- Sets the distance between lens and detector in a satellite's blue and infrared cameras.
- Datum: the barrel's mounting flange, on the optical axis. The barrel's rear rim lies at 97.1 mm, flat from radius 23.3 to 25.4.
- The detector's head slides over the barrel with a bore of radius 26. Its shoulder, from radius 20 outward, rests on this part. The detector lies 15.6 mm behind that shoulder.
- The lens focuses at 115.2 mm, with a small spread from lens to lens that is measured on each camera.
- At f/6.3 with 7 micron pixels, focus must be right within 0.04 mm.
- Light passes inside radius 20.
- Clamped lightly; vacuum, changing temperature.
- Two a year.

The thickness follows from the chain: 115.2 - 15.6 - 97.1 = 2.5 mm. No set of machined parts and ground lenses meets 0.04 mm by itself, so this ring is the piece that is fitted. It is lapped until the measured focus is right. Lapping only thins it, though, so a ring cut at 2.5 mm would have nothing to spare for a lens that focuses beyond 115.2 mm, and about half of them will. The blank is therefore cut from 3 mm sheet, which reaches a focus at 97.1 + 3 + 15.6 = 115.7 mm; most of the surplus is ground off before lapping. The model shows the ring as fitted to a lens of nominal focus, 2.5 mm thick. That asks for a material that laps flat and doesn't bruise or creep under the head, so I use 304 stainless rather than plastic or soft aluminium.

It is laser-cut from cold-rolled sheet, which is already nearly flat and even in thickness; lapping also takes off the cut's burr. The outside is 51.4 mm across, 0.3 mm a side less than the head's bore, so it drops in without catching. The inside is 41 mm. That covers the barrel's whole rim, and keeps the edge 0.5 mm behind the head's own opening, out of the light. If a lens falls outside what lapping can reach, a ring from other stock replaces it and nothing else changes.

The model, in CadQuery:

```python
"""Thick focus shim. Z = 0 is its face on the barrel's rear rim, 97.1 behind the mounting flange; Z points to the detector."""

import cadquery as cq

TUBE_R = 26
THICK_SHIM_T = 2.5  # as fitted to a lens of nominal focus; the blank is cut from 3 mm sheet


def focus_shim(thickness):
    """Drawn at its band's nominal focus; the blank is cut thicker, then lapped to the lenses as measured; a thinner or thicker one moves the detector 1.5 either way."""
    return cq.Workplane("XY").circle(TUBE_R - 0.3).circle(20.5).extrude(thickness)


result = focus_shim(THICK_SHIM_T)
```
